A sensor head turns by hand on a mast and is then clamped. Its steel sleeve, 114.3 mm outside and 108 mm bore, is too thin for threads, so we need a threaded seat on its rear side.

Take the middle of the seat as datum; the sleeve's lower end is 47 mm below it and its upper end 87 mm above. Three M8 screws point at the mast's axis. Those 26 mm above and below the datum clamp, each with a lock nut 13 mm across flats. The middle one, with a 14.8 mm lock washer, runs in a slot and stops the turn. The sleeve has 9 mm holes for all three.

The worst knock is 100 N on a sensor 415 mm from the axis, 41.5 N m. The stop screw takes it 50 mm from the axis, where the slot's end meets its tip at 45°. Outdoors; one per machine, 40 a year.

A flat plate welded to the sleeve gives three threads and a flat seat for the nuts in one piece. It is laser cut from 8 mm S235, which welds well to the steel sleeve. It is tapped only after welding, so that heat cannot distort the threads.

The thickness gives M8 one full diameter of thread. The stop screw takes up to 41.5 / 0.05 = 830 N sideways at its tip, about 12 mm from the plate's mid-thickness, and about as much along its thread. The bearing pressure in the thread peaks near 130 MPa, a little over half of the steel's yield.

The plate is 26 mm wide. Its edges stand only 1.5 mm off the round sleeve, which a weld fills easily, and the nuts sit fully on it. At 86 mm high it carries the three holes at 26 mm pitch and stops 4 mm short of the sleeve's lower end. The corners are rounded by 6 mm.

The part in CadQuery (millimetres):

```python
"""Stop pad."""

import cadquery as cq

CLAMP_PAD_W = 26
CLAMP_PAD_H = 86
CLAMP_PAD_T = 8
CLAMP_PITCH = 52
CLAMP_HEIGHTS = (-CLAMP_PITCH / 2, 0, CLAMP_PITCH / 2)  # the middle hole of the rear pad takes the stop screw
heights = CLAMP_HEIGHTS

pad = (
    cq.Workplane("XY")
    .rect(CLAMP_PAD_W, CLAMP_PAD_H)
    .extrude(CLAMP_PAD_T)
    .edges("|Z")
    .fillet(6)
    .faces(">Z")
    .workplane(origin=(0, 0, CLAMP_PAD_T))
    .pushPoints([(0, h) for h in heights])
    .hole(2 * 4)  # M8
)

result = pad
```
